If 20 ml of water is spilt on this microscope's stage, some runs down the focus slide into the base, where the mains supply sits. Design the guard that keeps it off.

x is measured back from the optical axis, z up from the bench. The supply is a metal case at x = 93.8 to 156.3, y = ±25.5, z = 7 to 35, with its terminals at the rear end. Water can fall from anywhere up to x = 121. It should leave through a slot in the steel floor at x = 76, 36 mm long across the base. The floor's top is at z = 7 and has M3 threads at x = 85, y = ±22.

The focus rack moves down in front of the supply: it reaches back to x = 88.8 and down to z = 19. The focus shaft's bearings pass above at z = 48. There is no load but the water. We build 3,000 a year.

Water has to go forward, because the terminals are at the rear and the drain is in front. That gives a Z: a foot on the floor, a web in front of the supply and a roof that slopes down toward the web. It is 1 mm galvanised steel, cut by laser and bent twice; nothing loads it, and the zinc stands an occasional wetting.

The web has only the 5 mm between rack and supply. It stands at x = 91 to 92, which leaves 2.2 mm to the moving rack and 1.8 mm to the case. The roof rises by 6 degrees, about 4 mm over its length, and clears the case by at least 2 mm. It ends at x = 130, some 9 mm behind the last place where water can fall. At 56 mm wide it overhangs the case by 2.5 mm on each side, so drips from its edges land beside the supply.

The foot points forward and ends at x = 81, just behind the drain slot. Two screws hold it there.

The part in OpenSCAD (millimetres):

```openscad
// Drip shield. A roof over the mains supply: what runs down the focus slide is led forward, to the drain.

$fn = 96;
eps = 0.01;

CLEAR = 3.4;  // clearance hole for M3

FLOOR = 7;
SHIELD_FOOT = 81;
SHIELD_X = 92;
SHIELD_Z = 37;
SHIELD_Y = 28;
SHIELD_T = 1;
SHIELD_ROOF = 38;
SHIELD_SLOPE = 6;

function polar(r, angle) = r * [cos(angle), sin(angle)];
function unit(v) = v / norm(v);

// The corner p between its neighbours a and b, rounded to radius r.
function rounded(a, p, b, r) =
    let (
        u = unit(a - p),
        v = unit(b - p),
        half = acos(u * v) / 2,
        centre = p + unit(u + v) * r / sin(half),
        first = p + u * r / tan(half) - centre,
        start = atan2(first.y, first.x),
        sweep = sign(cross(-u, v)) * (180 - 2 * half),
        steps = ceil($fn / 4)
    )
    [for (i = [0:steps]) centre + polar(r, start + sweep * i / steps)];

// A face through corners [u, v] or [u, v, radius].
module outline(points) {
    n = len(points);
    xy = [for (p = points) [p[0], p[1]]];
    polygon([
        for (i = [0:n - 1])
            each len(points[i]) == 3
                ? rounded(xy[(i + n - 1) % n], xy[i], xy[(i + 1) % n], points[i][2])
                : [xy[i]]
    ]);
}

t = SHIELD_T;
corner = [SHIELD_X, SHIELD_Z];
slope = polar(1, SHIELD_SLOPE);
under = corner + slope * SHIELD_ROOF;
over = under + polar(t, 90 + SHIELD_SLOPE);
ridge = over - slope * (over.x - SHIELD_X + t) / slope.x;

difference() {
    rotate([90, 0, 0])
        linear_extrude(height = 2 * SHIELD_Y, center = true)
            outline([
                [SHIELD_FOOT, FLOOR],
                [SHIELD_X, FLOOR, 2 * t],
                [SHIELD_X, SHIELD_Z, t],
                under,
                over,
                [ridge.x, ridge.y, 2 * t],
                [SHIELD_X - t, FLOOR + t, t],
                [SHIELD_FOOT, FLOOR + t]
            ]);

    for (s = [1, -1])
        translate([SHIELD_FOOT + 4, s * 22, FLOOR - eps])
            cylinder(d = CLEAR, h = t + 2 * eps);
}
```
